This shaft holds a glider's emergency weight and lets it go after half a turn. The weight hangs on an upright 16 mm stem. Your axis lies level, 10.5 mm aft of the stem's. Measured from your axis, the stem has an 8.6 mm neck from 5.4 mm above to 8.5 mm below.

The shaft runs in two bushes of 12.05 mm bore, each 8 mm long, flush with the sides of a 32 mm wide block; the stem passes midway between them. On one side sits the actuator: a recess 18.4 mm across and 5.2 deep, with a driving tang 11 × 3.9 mm that reaches 3.3 mm toward the block from a plane 5 mm off its side. While the weight is held, the tang's 11 mm side lies level and points at the stem. It gives 5 N m.

A 170 N spring and the 6.5 kg weight pull the stem down, 234 N in air. All of it is flooded with sea water for 60 days at a time. Four a year.

The shaft must block the stem in one position and clear it completely in the other. A half-moon section does both. At 11.9 mm diameter the round side reaches into the neck, 3.45 mm under the stem's shoulder and 0.25 mm off the neck. Half a turn brings round a flat through the axis, 2.5 mm clear of the full 16 mm stem. The notch is 19 mm long, 1.5 mm more than the stem on each side.

Stainless steel 316 will do in the flooded block, but it can pit in the crevices of the bushes, so it needs a check after each mission. Strength is no issue: 234 N midway between bush centres 24 mm apart gives 1.4 N m, about 17 MPa in the half section.

An 18 mm head, 5 mm thick, sits in the actuator's recess and keeps the shaft from wandering along its axis. A slot 4 mm wide and 3.5 deep takes the tang. The piece is turned, then notch and slot are milled.

The part in build123d (millimetres):

```python
"""Latch shaft."""

from functools import cache
from build123d import *

BOOM_W = 32
WEIGHT_STEM = 16
LATCH_D = 12
LATCH_HEAD = 18
LATCH_HEAD_T = 5


def profile(*corners, plane=Plane.XZ):
    """Half the section of a round piece. Each corner is (diameter, z); a third number is the radius of the arc that reaches it."""
    with BuildSketch(plane) as half:
        with BuildLine():
            for a, b in zip(corners, (*corners[1:], corners[0])):
                start, end = (a[0] / 2, a[1]), (b[0] / 2, b[1])
                RadiusArc(start, end, b[2]) if len(b) == 3 else Line(start, end)
        make_face()
    return half.sketch


LATCH_NOTCH, LATCH_SLOT = WEIGHT_STEM + 3, (4, 3.5)


@cache
def make_latch_shaft():
    """A half-moon shaft in the neck of the weight's stem: half a turn brings its notch round, and the weight falls.
    Its level axis is drawn along z, with z = 0 at the block's side under the head; as drawn it holds the stem, which stands toward -x."""
    d = LATCH_D - 0.1
    with BuildPart() as shaft:
        revolve(profile((0, -BOOM_W), (d - 1, -BOOM_W), (d, 0.5 - BOOM_W), (d, 0), (LATCH_HEAD, 0), (LATCH_HEAD, LATCH_HEAD_T), (0, LATCH_HEAD_T)), Axis.Z)
        with Locations((LATCH_D / 2, 0, -BOOM_W / 2)):
            Box(LATCH_D, 2 * LATCH_D, LATCH_NOTCH, mode=Mode.SUBTRACT)
        with Locations((0, 0, LATCH_HEAD_T)):
            Box(2 * LATCH_HEAD, LATCH_SLOT[0], 2 * LATCH_SLOT[1], mode=Mode.SUBTRACT)
    return shaft.part


result = make_latch_shaft()
```
